A servo's case needs a cover for its lowest 3 mm, 30,000 a year. Measured in x and y from the case's middle and in z from its bottom face, the cover meets a 23.2 x 10 mm rim with 0.8 mm walls at z 3 and a screw boss in each corner, 2.15 mm each way from the outside, and is held by four M1 screws at (±10.5, ±3.9) whose heads, 1.8 mm across and 0.6 high, may not stand proud. It supports the long edges of a circuit board 8.2 mm wide, from x -1.7 to 9.3, its two +x corners notched 1.1 mm in x and 0.65 in y, with its underside at z 3 and parts below it, clears an 8 mm motor at (-6.05, 0) whose tail reaches down to z 1.0 and its wires to 0.9, and clamps a rubber boot's neck, 4.6 mm wide and 2.3 high, centred at z 2.3 in the +x wall.

The cover is a shallow tray, moulded in glass-filled nylon. Its 0.8 mm floor leaves 0.2 mm under the motor's tail and 0.1 under its wires.

Notches at the corners, 2.2 mm each way, rounded inside and 0.6 deep, take the screw heads and bring them flush. Three pairs of short ribs stand against the side walls up to z 3 and carry the board by its edges, so the middle stays free for parts on its underside.

Four lips rise 0.7 mm past the rim and register inside the mating walls with 0.03 mm of play, so the screws only have to clamp. The boot's window is cut 1.05 mm below the lead's axis. With the same above it, the opening is 2.1 mm high, and the 2.3 mm neck is squeezed by 0.2 as the screws close. The outside has half a degree of draft.

The part in CadQuery (millimetres):

```python
"""Bottom cover."""

import cadquery as cq

LENGTH, WIDTH = 23.2, 10
LOWER_SEAM_Z = 3
CORNER_R, EDGE_R = 0.5, 0.3
DRAFT = 0.5
NOTCH, NOTCH_HIGH = 2.2, 0.6  # corner notches for the screw heads
WALL = 0.8
INSIDE_R = 0.2
FLOOR_R = 0.15
REGISTER_PLAY = 0.03
SCREW_INSET, SCREW_BOSS_R = 1.1, 1.05
SCREW_CLEAR_D = 1.1
RIB_X, RIB_THICK, RIB_Y = (-0.8, 3.2, 6.4), 0.7, 3.55  # ribs that carry the board by its edges
LIP_LENGTH, LIP_HIGH = 1, 0.7
EDGE_BREAK = 0.15
LEAD_Z = 2.3
BOOT_WINDOW = (4.6, 2.1)
SCREW_GRID = (LENGTH - 2 * SCREW_INSET, WIDTH - 2 * SCREW_INSET)


def level(z):
    return cq.Workplane("XY", origin=(0, 0, z))


def outline_sketch():
    return cq.Sketch().rect(LENGTH, WIDTH).vertices().fillet(CORNER_R).reset()


def room_sketch(wall):
    """The inside of the case: a rectangle less the four screw bosses."""
    boss = 2 * (SCREW_INSET + SCREW_BOSS_R)
    return (
        cq.Sketch()
        .rect(LENGTH - 2 * wall, WIDTH - 2 * wall)
        .rarray(LENGTH, WIDTH, 2, 2)
        .rect(boss, boss, mode="s")
        .reset()
        .vertices("not (<X or >X or <Y or >Y)")
        .fillet(SCREW_BOSS_R)
        .reset()
        .vertices("<X or >X or <Y or >Y")
        .fillet(INSIDE_R)
        .reset()
    )


def drafted(sketch, root_z, end_z, angle=DRAFT):
    """The sketch extruded from root_z, narrowing by the mould's draft toward end_z."""
    return level(root_z).placeSketch(sketch).extrude(end_z - root_z, taper=angle)


def room(wall, mouth_z, floor_z):
    """The hollow of a case part, rounded at its floor."""
    return drafted(room_sketch(wall), mouth_z, floor_z).faces("<Z").edges().fillet(FLOOR_R)


def make_bottom_cover():
    lip_x = SCREW_GRID[0] / 2 - SCREW_BOSS_R - REGISTER_PLAY - LIP_LENGTH / 2
    lip_y = WIDTH / 2 - WALL - REGISTER_PLAY
    cover = drafted(outline_sketch(), LOWER_SEAM_Z, 0).faces("<Z").edges().fillet(EDGE_R)
    cover = cover.cut(room(WALL, LOWER_SEAM_Z, WALL))

    # Ribs under the board, and the feet of the lips
    foot_end = (WIDTH - WALL) / 2
    foot_y = (foot_end + RIB_Y) / 2
    ribs = (
        level(WALL)
        .pushPoints([(x, y) for x in RIB_X for y in (-foot_y, foot_y)])
        .rect(RIB_THICK, foot_end - RIB_Y)
        .extrude(LOWER_SEAM_Z - WALL)
    )
    feet = (
        level(WALL)
        .rarray(2 * lip_x + WALL / 2, 2 * foot_y, 2, 2)
        .rect(LIP_LENGTH + WALL / 2, foot_end - RIB_Y)
        .extrude(LOWER_SEAM_Z - WALL)
    )

    # Four lips register inside the mating case part, beside its screw bosses
    lips = (
        level(LOWER_SEAM_Z)
        .rarray(2 * lip_x, lip_y + RIB_Y, 2, 2)
        .rect(LIP_LENGTH, lip_y - RIB_Y)
        .extrude(LIP_HIGH)
        .edges("|Z")
        .fillet(INSIDE_R)
        .faces(">Z")
        .edges()
        .chamfer(EDGE_BREAK)
    )
    cover = cover.union(ribs).union(feet).union(lips)

    # Notches and holes for the screws, and the lower part of the boot's window
    notches = (
        level(0)
        .rarray(LENGTH, WIDTH, 2, 2)
        .rect(2 * NOTCH, 2 * NOTCH)
        .extrude(NOTCH_HIGH)
        .edges("|Z")
        .fillet(NOTCH - SCREW_INSET)
    )
    holes = level(0).rarray(*SCREW_GRID, 2, 2).circle(SCREW_CLEAR_D / 2).extrude(LOWER_SEAM_Z)
    window = cq.Workplane("XY").box(3 * WALL, *BOOT_WINDOW).translate((LENGTH / 2, 0, LEAD_Z))
    return cover.cut(notches).cut(holes).cut(window)


result = make_bottom_cover()
```
